A control cabinet's electrical units, about 19 kg in all, are to be built up on one plate at the bench and put in through the door opening, 550 mm wide and 1,150 mm high. From the plate's centre, right and up in mm, it carries an 11 kg transformer at (-110, -340) with feet at ±60, ±55; a valve terminal at (120, -370) with feet at ±88, ±30; a line filter at (170, -270) with feet at ±50; 440 mm rails at heights 370, 130 and -110, with holes at 0 and ±200; and wiring ducts at 250, 10 and -200, with holes at ±200. Behind it stand two posts at ±147.5, with 18 mm spacers at heights ±480; the plate also bonds the rails and the metal housings of transformer, valve terminal and line filter to earth, rides on castors with the machine, and is needed 20 times a year.

All units must be fixed from the front, because nobody can reach a nut behind the plate once it is in. That calls for threads in the plate itself. I choose 6 mm 5052-H32, cut by laser and then tapped: an M5 thread gets 7.5 turns, and the plate weighs 480 x 1,000 x 6 mm x 2.68 g/cm³ = 7.7 kg.

At 480 x 1,000 mm it passes the door opening with 35 mm to spare on each side. The corners have a 5 mm radius, for the hands that carry it.

Four 6.6 mm holes at (±147.5, ±480) meet the spacers, so the load goes straight into the posts. There are 25 M5 threads: three for each rail, two for each duct, and the rest under the feet of transformer, valve terminal and line filter.

The aluminium stays bare under the rails and under the feet of transformer, valve terminal and line filter, so that they make electrical contact with it. The transformer is painted and the valve terminal anodised, so on each of the two a serrated washer goes under the head of one screw and cuts through to the metal.

The model, in build123d:

```python
"""Mounting plate."""

import itertools
from build123d import *

CLEARANCE = {3: 3.4, 4: 4.5, 5: 5.5, 6: 6.6, 8: 9, 10: 11, 12: 13.5}
COUNTERBORE = {4: 8, 5: 10, 6: 11, 8: 15, 10: 18}
POST_Y = (147.5, 277.5)
PLATE_BOLT_Z = (680, 1640)
PLATE_W = 480
PLATE_H = 1000
PLATE_T = 6
PLATE_Z = 1160
DIN_UP = (370, 130, -110)
DIN_SCREWS = (-200, 0, 200)
DUCT_UP = (250, 10, -200)
TRANSFORMER_AT, TRANSFORMER_SCREWS = (-110, -340), (60, 55)
VALVES_AT, VALVES_SCREWS = (120, -370), (88, 30)
LINE_FILTER_AT, LINE_FILTER_SCREWS = (170, -270), 50
X, Y, Z = Vector(1, 0, 0), Vector(0, 1, 0), Vector(0, 0, 1)
LOW = (Align.CENTER, Align.CENTER, Align.MIN)


def both(half, about=0):
    return (about - half, about + half)


def less(values, datum):
    return [value - datum for value in values]


def grid(x, y, z):
    """All points with these coordinates; each is a number or several."""
    return list(itertools.product(*(v if isinstance(v, (list, tuple)) else [v] for v in (x, y, z))))


def boss(points, way, d, length, start=0, mode=Mode.ADD):
    with Locations(*[Plane(Vector(p) + way * start, z_dir=way) for p in points]):
        Cylinder(d / 2, length, align=LOW, mode=mode)


def drill(points, way, d, depth, start=0):
    boss(points, way, d, depth, start, Mode.SUBTRACT)


def screw_holes(points, way, m, depth, sunk=0):
    drill(points, way, CLEARANCE[m], depth)
    if sunk:
        drill(points, way, COUNTERBORE[m], sunk)


def outline(points, radii=()):
    """A closed polygon; radii are pairs of a corner's number and its radius."""
    with BuildSketch() as shape:
        Polygon(*points, align=None)
        for corner, radius in radii:
            fillet(shape.vertices().sort_by_distance((*points[corner], 0))[0], radius)
    return shape.sketch


def rounded(x, y, radius):
    return outline([(x[0], y[0]), (x[1], y[0]), (x[1], y[1]), (x[0], y[1])], [(k, radius) for k in range(4)])


def prism(shape, way, span, mode=Mode.ADD):
    """Extrudes a sketch along x (drawn in y, z), y (drawn in x, z) or z, from one coordinate to another."""
    plane = Plane.YZ if way == X else Plane.XZ if way == Y else Plane.XY
    extrude(Pos(way * span[0]) * (plane * shape), amount=span[1] - span[0], dir=way, mode=mode)


def around(place, half_x, half_y, z=0):
    """Four places round a middle, or two if half_y is 0."""
    return grid(both(half_x, place[0]), both(half_y, place[1]) if half_y else place[1], z)


def plate_screws(z=0):
    """The M5 places on the mounting plate."""
    return (grid(DIN_SCREWS, DIN_UP, z), grid(both(DIN_SCREWS[2]), DUCT_UP, z), around(TRANSFORMER_AT, *TRANSFORMER_SCREWS, z),
            around(VALVES_AT, *VALVES_SCREWS, z), around(LINE_FILTER_AT, LINE_FILTER_SCREWS, 0, z))


with BuildPart() as plate:
    prism(rounded(both(PLATE_W / 2), both(PLATE_H / 2), 5), Z, (-PLATE_T, 0))
    screw_holes(grid(both(POST_Y[0]), less(PLATE_BOLT_Z, PLATE_Z), 0), -Z, 6, PLATE_T)
    drill(sum(plate_screws(), []), -Z, 5, PLATE_T)

result = plate.part
```
